A lifting arm turns on a fixed housing and is parked by an air caliper that travels round with it. This part is what the caliper grips. Heights are from the housing's top, radii from the turning axis.

- Housing top: 160 mm across, six M6 holes at radius 73, the first at 30 degrees
- A seal, 130 mm outside, lies flush in that top; a 100 mm shaft turns in it
- A turning flange, radius 75, starts at 14 mm
- Linings 44 mm across, centred at radius 146; when open, their faces stand at −1 and +8 mm and need 1 mm clearance each
- The caliper's throat closes at radius 186
- Six M12 screws, heads 18 mm, at radius 96 in line with the M6 holes, must go in from above
- A fixed post passes up through: radius 76 to 106, 20 mm wide, at 0 degrees
- Brake torque up to 273 N m
- Indoors, coolant mist, no paint on the rubbing faces
- 60 a year

The open linings leave room for 7 mm. I laser-cut the disc from 420 stainless, which needs no coating where the linings rub, and grind both faces so that the 1 mm clearances hold all round.

A radius of 170 mm covers the linings, which reach 168. They run no further in than 124, so every opening stays inside that. The six 20 mm holes for the housing's screws end at 106. The window for the post ends at 108 and is 34 × 24 mm, 2 mm clear on each side.

The 112 mm bore covers the seal's rim and clears the shaft by 6 mm. Six M6 screws share the torque: 273 N m / 0.073 m / 6 is 0.6 kN each. They are countersunk, so nothing stands up into the 7 mm left under the turning flange.

The model, in FreeCAD:

```python
"""Slew disc."""

import math

import FreeCAD as App
import Part
from FreeCAD import Vector

CLEAR = {3: 3.4, 4: 4.5, 5: 5.5, 6: 6.6, 8: 9, 10: 11, 12: 13.5, 16: 17.5, 20: 22, 24: 25}
CROWN_BOLT_R = 96
PILLAR_BOLTS = 6
HUB_SCREW_R = 73
SLEW_DISC_R, SLEW_DISC_BORE, KEY_WAY_D = 170, 112, 20
STOP_POST_W = 20
STOP_POST_T = 30
STOP_SEAT_R = 76
DISC_T, DISC_SCREWS = 7, 6
SUNK_HEAD = {6: (13.44, 4), 8: (17.92, 5), 12: (26.88, 8)}
DOWN = Vector(0, 0, -1)


def circle_of(count, radius, z=0, start=0):
    angles = [math.radians(start + 360 * k / count) for k in range(count)]
    return [Vector(radius * math.cos(a), radius * math.sin(a), z) for a in angles]


def countersink(d, top):
    r, head_r = CLEAR[d] / 2, SUNK_HEAD[d][0] / 2
    hole = Part.makeCylinder(r, DISC_T, top, DOWN)
    # a 90 degree head is as deep as its radius shrinks
    return hole.fuse(Part.makeCone(head_r, r, head_r - r, top, DOWN))


disc = Part.makeCylinder(SLEW_DISC_R, DISC_T)
disc = disc.cut(Part.makeCylinder(SLEW_DISC_BORE / 2, DISC_T))
for p in circle_of(DISC_SCREWS, HUB_SCREW_R, DISC_T, 30):
    disc = disc.cut(countersink(6, p))
for p in circle_of(PILLAR_BOLTS, CROWN_BOLT_R, DISC_T, 30):
    # the housing's bolts and their key go in through these
    disc = disc.cut(Part.makeCylinder(KEY_WAY_D / 2, DISC_T, p, DOWN))

# the stop post passes clear of the disc
slot = Part.makeBox(STOP_POST_T + 4, STOP_POST_W + 4, DISC_T,
                    Vector(STOP_SEAT_R - 2, -STOP_POST_W / 2 - 2, 0))
upright = [e for e in slot.Edges if e.BoundBox.ZLength > DISC_T / 2]
disc = disc.cut(slot.makeFillet(3, upright))

result = disc.removeSplitter()
Part.show(result)
```
